Datum: the left pump's axis where it meets the header's axis. The header runs right.

- Joins the outlets of two pumps, one running at a time, and feeds a filter.
- Pump branches enter from the rear at 0 and 115 mm. The filter's feed leaves to the rear at 212.2 mm. All three are 38.1 mm tubes, welded in.
- Two threaded bosses, 19.8 mm across, stand on top at 57.5 mm (bypass valve) and 160.3 mm (pressure sensor).
- Both ends are closed by welded plates.
- The header must stay over a drip pan, whose front wall is 38 mm ahead of the axis. There are 70 mm free to the left of the datum.
- 25% glycol, 152 l/min, 6.6 bar at worst.
- One per unit: 400 a year.

The header is wider than its branches, so that a 38.1 mm tube with a plain square end can pass through its wall all round. I use 60.3 × 2 mm tube in 316. Its radius of 30 mm clears the front wall by almost 8 mm, and the flow slows to 1.0 m/s. At 6.6 bar the hoop stress is 0.66 × 56.3 / 4 = 9 MPa.

The tube is sawn to 284 mm. That puts its ends 35 mm left of the first branch and 37 mm right of the last, leaving at least 15 mm of whole tube between each opening and the end weld.

The three rear openings are milled to 38.3 mm and the two top ones cut to 20 mm, so each branch or boss enters with 0.2 mm to spare and is welded round the outside.

CAD program (FreeCAD, mm):

```python
"""Discharge header.

The origin is on the axis at the tube's left end, 35 mm left of the left pump's axis.
z runs right, x up and y to the front.
"""

import FreeCAD as App
import Part
from FreeCAD import Vector

PLATE_T = 4.76
HALF = 212
LID_T = 12
FILTER_FLANGE_T = 16
SHELL_L = 72
INLET_SHELL_L = 60
FLANGE_X = HALF - LID_T - FILTER_FLANGE_T
SEAT_RING_X = FLANGE_X - SHELL_L - PLATE_T
FEED_X = SEAT_RING_X - INLET_SHELL_L / 2
ELBOW_R = 38.1
BRANCH_HOLE = 38.3
HEADER_D = 60.3
HEADER_WALL = 2
HEADER_X = -170
DISCHARGE_END = 114
LONG_FERRULE_L = 28.6
GASKET_GAP = 1.6
BOSS_HOLE = 20
HX_X1 = -63
HX_STUB = 20
PUMP_XS = (-135, -20)
BYPASS_X = sum(PUMP_XS) / 2
HX_FACE = HX_X1 + HX_STUB + GASKET_GAP
DROP_X = HX_FACE + LONG_FERRULE_L + ELBOW_R

DISCHARGE_HOLES = [
    *[(x - HEADER_X, -90, BRANCH_HOLE) for x in (*PUMP_XS, FEED_X)],
    *[(x - HEADER_X, 0, BOSS_HOLE) for x in (BYPASS_X, DROP_X)],
]
d = HEADER_D
wall = HEADER_WALL
length = DISCHARGE_END - HEADER_X

tube = Part.makeCylinder(d / 2, length).cut(Part.makeCylinder(d / 2 - wall, length))
for z, turn, hole in DISCHARGE_HOLES:
    cutter = Part.makeCylinder(hole / 2, d, Vector(0, 0, z), Vector(1, 0, 0))
    cutter = cutter.rotated(Vector(0, 0, 0), Vector(0, 0, 1), turn)
    tube = tube.cut(cutter)

result = tube
Part.show(result)
```
